Between two links of a robot arm, each 84 mm across, lies a groove 42 mm wide with rows of screws in its floor, and this part hides them and gives a smooth surface that can be wiped. Measured from the groove's output edge, a turning skirt of 82.8 diameter runs from 9 to 15, with two M2.5 threads at 12.5, set 12° to each side of the 90° line; the floor elsewhere is 81.8 across, and part of it stands still while the skirt turns at up to 180°/s. The part goes on from the side after the links are joined, must come off again for service, and is needed 2,000 times a year.

A closed ring can't go on once the links are joined, so this is a split strip: 5052-H32 sheet, 0.5 thick, laser cut with its two 2.9 holes and rolled to an 82.8 bore. Its outside is then 83.8, just under the links' 84.

To pass over the joint it opens to a mean radius of about 57. Bent evenly, its strain would be 0.25 × (1/41.6 - 1/57) = 0.16%. Pulled open by its ends it bends most opposite the seam, by about a quarter more: 0.2%, or some 140 MPa. The sheet yields at 160 or above, so it springs back if it is opened no further than it must be. At 1 mm thick the strain would double and the strip would stay bent.

It is 41 wide, which leaves 0.5 to each link, and it clears the standing floor by 0.5 all round. Both screws sit beside the seam and draw the two ends onto the skirt. The seam itself is a 1° gap, about 0.7 mm.

CAD program (build123d, mm):

```python
"""Medium band."""

import math
from dataclasses import dataclass
from build123d import *

SHRINK_FIT = 0.09
DRILL_POINT = 140
PITCH = {2: 0.4, 2.5: 0.45, 3: 0.5, 4: 0.7, 5: 0.8, 6: 1, 8: 1}
CLEARANCE = {2: 2.4, 2.5: 2.9, 3: 3.4, 4: 4.5, 5: 5.5, 6: 6.6}
BEARINGS = {"6805": (25, 28.8, 37, 7), "6705": (25, 27.4, 32, 4), "6803": (17, 19.9, 26, 5), "6701": (12, 13.9, 18, 4),
            "685": (5, 6.9, 11, 5), "684": (4, 5.6, 9, 4)}  # bore, inner ring, outside, width


@dataclass(frozen=True)
class ScrewCircle:
    """A circle of screws."""
    count: int
    d: float
    length: float
    across: float
    start: float = 0


@dataclass(frozen=True)
class Bridge:
    """Two rows of three transistors, one on each side of the motor socket's pins."""
    transistor: str
    row: float  # from the pins
    pitch: float  # of the three legs
    pad: tuple  # the gap pad under a row, before it is squeezed


@dataclass(frozen=True)
class Drive:
    """A joint cartridge. Its Z runs from the groove's output edge back to the driver board."""
    name: str
    gear: int  # size of the strain wave gear
    outside: float
    band: float
    band_seam: float  # angle
    neck: float  # length of a link's seat under the band
    radial: ScrewCircle  # through a link's neck; across is the seat's bore
    dowel: float  # angle
    roller: tuple  # crossed roller bearing: rollers, race, outside
    roller_rating: tuple  # kN, dynamic and static
    levels: tuple  # z of the inner ring's face, the race, the inner and the outer ring's back, the carrier's face, and the cup's boss
    outer_screws: ScrewCircle
    inner_screws: ScrewCircle
    cup: tuple  # diameter, length, boss
    ring: tuple  # circular spline: outside behind its flange, width of the teeth
    stator: tuple  # outside, bore, stack, end turns
    rotor_bore: float
    front_bearing: str
    brake: tuple  # outside, length, N m
    pillars: float  # circle
    plate: str  # size of the encoder plate
    bridge: Bridge
    torque: tuple  # N m: the motor's rated, the gear's average and repeated peak
    bus: tuple  # contacts for each pole of the supply, in and onward
    fuse: float  # amps, of the onward supply; none where its wires bear the box's breaker
    grams: tuple  # the roller bearing's outer and inner ring, circular spline, cup, wave generator, motor, brake
    walls: tuple = ()  # angles from and to; the encoder plate stands on these in place of pillars

    seat = property(lambda s: s.radial.across)
    neck_d = property(lambda s: s.outside - 2.2)
    skirt_d = property(lambda s: s.outside - 2 * BAND_T - 0.2)
    can_d = property(lambda s: s.stator[0] + 11)
    front = property(lambda s: BEARINGS[s.front_bearing])
    shoulder_d = property(lambda s: math.floor(s.front[1]))
    board_d = property(lambda s: s.pillars + 2 * BOARD_RIM)
    plate_screws = property(lambda s: ScrewCircle(3, 2.5, 8, s.stator[0] + 6, 90))
    brake_screws = property(lambda s: ScrewCircle(3, 2.5, 12, s.brake[0] - 6, 30))
    race_ahead = property(lambda s: s.z_race < s.z_cup)  # of the cup; else it lies round the cup
    rated = property(lambda s: round(min(s.torque[0] * RATIO * EFFICIENCY, s.torque[1])))
    amps = property(lambda s: round(s.torque[0] / TORQUE_CONSTANT, 1))
    stator_seat = property(lambda s: s.stator[0] - SHRINK_FIT)
    groove = property(lambda s: s.roller[0] * math.sqrt(0.5))
    nose_d = property(lambda s: s.roller[1] + 10 * s.race_ahead)
    z_inner = property(lambda s: s.levels[0])
    z_race = property(lambda s: s.levels[1])
    z_inner_end = property(lambda s: s.levels[2])
    z_outer = property(lambda s: s.neck + 1)
    z_outer_end = property(lambda s: s.levels[3])
    z_carrier = property(lambda s: s.levels[4])
    z_cup = property(lambda s: s.levels[5])
    z_hub = property(lambda s: s.z_cup + CUP_BOSS_T)
    z_ring = property(lambda s: s.z_gear - s.ring[1])
    z_gear = property(lambda s: s.z_cup + s.cup[1])
    z_wall = property(lambda s: s.z_gear + LIP + s.front[3])
    z_stack = property(lambda s: s.z_wall + 0.5 + s.stator[3])
    z_plate = property(lambda s: s.z_stack + s.stator[2] + s.stator[3] + 1)
    z_brake = property(lambda s: s.z_plate + LIP + PLATE_RIM)
    z_rear = property(lambda s: s.z_brake - BRAKE_SPIGOT - REAR[3])
    z_encoder = property(lambda s: s.z_brake + s.brake[1] + BRAKE_GAP)
    z_output_ring = property(lambda s: s.z_encoder + TRACK_T + RUNNING_GAP)
    z_steady = property(lambda s: s.z_output_ring + RING_HUB[1] + RUNNING_GAP)
    z_top = property(lambda s: s.z_steady + TRACK_T)
    z_board = property(lambda s: s.z_top + ENCODER_PLATE_T + BOARD_GAP)


RATIO = 100
EFFICIENCY = 0.8
TORQUE_CONSTANT = 0.07  # N m for each A rms: at 3000 rpm the windings give 18 V peak between two leads, and the rated current asks 3 V more
LIP, PLATE_RIM, SKIRT, RUNNING_GAP = 1.5, 3, 6, 0.5
BAND_T, BAND_GAP, BAND_SCREW_ANGLE = 0.5, 0.5, 12
CUP_BOSS_T = 3.5
REAR_BEARING = "6803"
REAR = BEARINGS[REAR_BEARING]
BRAKE_SPIGOT = 1
BRAKE_GAP = 2.5
TRACK_T = 2
RING_HUB = (26, 3.5)
ENCODER_PLATE_T = 3
BOARD_RIM = 3.5
BOARD_GAP = 3
SMALL_BRIDGE = Bridge("CSD18543Q3A", 4.1, 5, (3.5, 14, 2.5))
MEDIUM = Drive("Medium", 17, outside=84, band=42, band_seam=90, neck=9, radial=ScrewCircle(8, 3, 8, 76), dowel=292.5,
               roller=(3, 57, 76), roller_rating=(6.5, 10), levels=(4, 17, 21.5, 23, 26.5, 7),
               outer_screws=ScrewCircle(8, 3, 20, 69, 11.25), inner_screws=ScrewCircle(12, 3, 8, 51), cup=(43, 26.5, 28), ring=(56, 6.5),
               stator=(60, 38, 18, 4), rotor_bore=25, front_bearing="6805", brake=(48, 12, 0.7), pillars=56, plate="Small", bridge=SMALL_BRIDGE,
               torque=(0.6, 51, 70), bus=(4, 2), fuse=10, grams=(180, 175, 120, 25, 40, 305, 135))


@dataclass
class Holes:
    """Like holes. Each runs from its place along that place's -Z."""
    places: list
    d: float
    depth: float
    tapped: bool = False
    reamed: bool = False
    through: bool = False
    sink: float = 0  # diameter of a countersink
    counterbore: tuple = ()  # diameter, depth
    runout: float = 0.6  # drilled beyond a reamer's end
    point: float = DRILL_POINT

    drill = property(lambda s: s.d - PITCH[s.d] if s.tapped else round(s.d - 0.2, 1) if s.reamed else s.d)
    drilled = property(lambda s: s.depth + (0 if s.through else 1.6 * PITCH[s.d] if s.tapped else s.runout * s.reamed))


def radial(angles, d, z):
    """Places on a cylinder, facing outward."""
    return [Rot(Z=angle) * Pos(d / 2, 0, z) * Rot(Y=90) for angle in angles]


def broken(profile):
    """A closed profile of (diameter, z) or (diameter, z, chamfer), with its chamfers drawn out."""
    points = []
    for k, (d, z, *edge) in enumerate(profile):
        for other in (profile[k - 1], profile[(k + 1) % len(profile)]) if edge else ():
            share = edge[0] / math.hypot((other[0] - d) / 2, other[1] - z)
            points.append((d + (other[0] - d) * share, z + (other[1] - z) * share))
        points += [] if edge else [(d, z)]
    return points


def half_section(profile):
    return Face(Wire.make_polygon([(d / 2, 0, z) for d, z in broken(profile)]))


def turned(profile):
    return Solid.revolve(half_section(profile), 360, Axis.Z)


def ring_profile(inside, outside, z0, z1):
    return [(inside, z0), (outside, z0), (outside, z1), (inside, z1)]


def drill(*patterns):
    """Cuts holes in the piece that is being built."""
    cutters = []
    for holes in patterns:
        d, depth = holes.d, holes.depth
        if holes.counterbore:
            mouth = [(holes.counterbore[0], 0), (holes.counterbore[0], -holes.counterbore[1]), (d, -holes.counterbore[1])]
        else:
            mouth = [(holes.sink + 0.4, 0.2), (d, (d - holes.sink) / 2)] if holes.sink else [(d, 0)]
        point = holes.drill / 2 / math.tan(math.radians(holes.point / 2))
        pilot = [(holes.drill, -depth), (holes.drill, -holes.drilled)] if holes.drilled > depth else []
        end = [(0, -depth)] if holes.through else [*pilot, (0, -holes.drilled - point)]
        cutter = turned([(0, 0.3), (mouth[0][0], 0.3), *mouth, (d, -depth), *end]).clean()
        cutters += [place * cutter for place in holes.places]
    add(cutters, mode=Mode.SUBTRACT)


def band_angles(drive):
    return [drive.band_seam - BAND_SCREW_ANGLE, drive.band_seam + BAND_SCREW_ANGLE]


def band_screw_places(drive):
    return radial(band_angles(drive), drive.skirt_d + 2 * BAND_T, drive.neck + SKIRT / 2 + 0.5)


drive = MEDIUM

with BuildPart() as piece:
    strip = half_section(ring_profile(drive.skirt_d, drive.skirt_d + 2 * BAND_T, BAND_GAP, drive.band - BAND_GAP))
    revolve(Rot(Z=drive.band_seam + 0.5) * strip, Axis.Z, 359)
    drill(Holes(band_screw_places(drive), CLEARANCE[2.5], 1, through=True))

result = piece.part
```
